A drive wheel's swing arm rocks through 2.3 degrees each way, all day, on a fixed pin. The pin is the part to design.

- The arm turns on two oil-filled bronze bushes for a 25 mm shaft.
- Outside the arm stand two aluminium blocks, each 20 mm thick, with their middles 71.2 mm apart. Their bores are 25.02 mm.
- Each block has an M5 threaded hole in its middle plane, pointing down at the pin.
- Nothing may stand out beyond the blocks' outer faces.
- The more heavily loaded end carries 1.3 kN across the pin, 24 mm from the nearer bush's middle.
- The pin must neither creep sideways nor turn, and must still draw out by hand for a bush change.
- For a bush change the arm is unscrewed from the floor plate and lifted out with both blocks, which are then free to slide off the pin's ends.
- Some floor dust; no water.
- 600 a year.

Bronze bushes last only on a hard, smooth shaft, so I start from 25 mm hardened and ground shafting and leave its running surface as bought. Turning only faces the ends and cuts two grooves.

The length is 91.2 mm, flush with the blocks' outer faces. Bending is 1,300 N x 24 mm = 31 Nm, which is 20 MPa in a 25 mm bar. The bushes set the diameter, not the strength.

Each groove is 6 mm wide and 23 mm in diameter, 10 mm from the end and so under a block's threaded hole. An M5 set screw stands in it. The groove's walls stop the pin from creeping, and the screw's pressure stops it from turning. The mark that the screw leaves lies 1 mm below the surface, so it can't jam the pin in its bore when it is drawn out. With both screws backed out of their grooves the blocks slide off, and 20 mm of pin stands out at each side of the arm to pull by. The ends have 0.5 mm chamfers to start it in the bushes.

CAD program (build123d, mm):

```python
"""Pivot pin. It lies along z, counted from the robot's centre plane; CARRIAGE_V gives the arm's two faces."""

from build123d import *

LEAD_IN = 0.5
CARRIAGE_V = (306, 350)
PIVOT_D = 25
PIVOT_PLAY = 0.1
PIVOT_GROOVE = (23, 6)
PIVOT_BLOCK = (56, 61, 20)
BUSH_FLANGE = (39, 3.5)


def flank(start, steps, side, edge=LEAD_IN):
    """The (r, z) of a turned piece's outside (side 1) or bore (side -1) from steps of (diameter, up to z), with its edges broken."""
    points = []
    for k, (d, end) in enumerate(steps):
        r, begin = d / 2, steps[k - 1][1] if k else start
        for z, way, other in ((begin, 1, steps[k - 1][0] if k else None), (end, -1, steps[k + 1][0] if k + 1 < len(steps) else None)):
            broken = d and edge and (other is None or side * (d - other) > 2 * edge)
            points += [(r - side * edge, z), (r, z + way * edge)][::way] if broken else [(r, z)]
    return points


def turned(start, outside, inside=None, edge=LEAD_IN):
    with BuildSketch(Plane.XZ) as section:
        Polygon(*flank(start, outside, 1, edge), *flank(start, inside or [(0, outside[-1][1])], -1, edge)[::-1], align=None)
    revolve(section.sketch, Axis.Z)


PIVOT_V = [v + s * (BUSH_FLANGE[1] + PIVOT_PLAY + PIVOT_BLOCK[2] / 2) for v, s in zip(CARRIAGE_V, (-1, 1))]
PIVOT_PIN = PIVOT_V[0] - PIVOT_BLOCK[2] / 2, [(PIVOT_D, PIVOT_V[1] + PIVOT_BLOCK[2] / 2)]
PIVOT_GROOVES = [(PIVOT_GROOVE[0], v - PIVOT_GROOVE[1] / 2, PIVOT_GROOVE[1]) for v in PIVOT_V]


def turned_groove(d, start, width, other):
    with BuildSketch(Plane.XZ) as section:
        with Locations((min(d, other) / 2, start)):
            Rectangle(abs(other - d) / 2, width, align=Align.MIN)
    revolve(section.sketch, Axis.Z, mode=Mode.SUBTRACT)


with BuildPart() as part:
    turned(*PIVOT_PIN)
    for groove in PIVOT_GROOVES:
        turned_groove(*groove, PIVOT_D + 1)

result = part.part
```
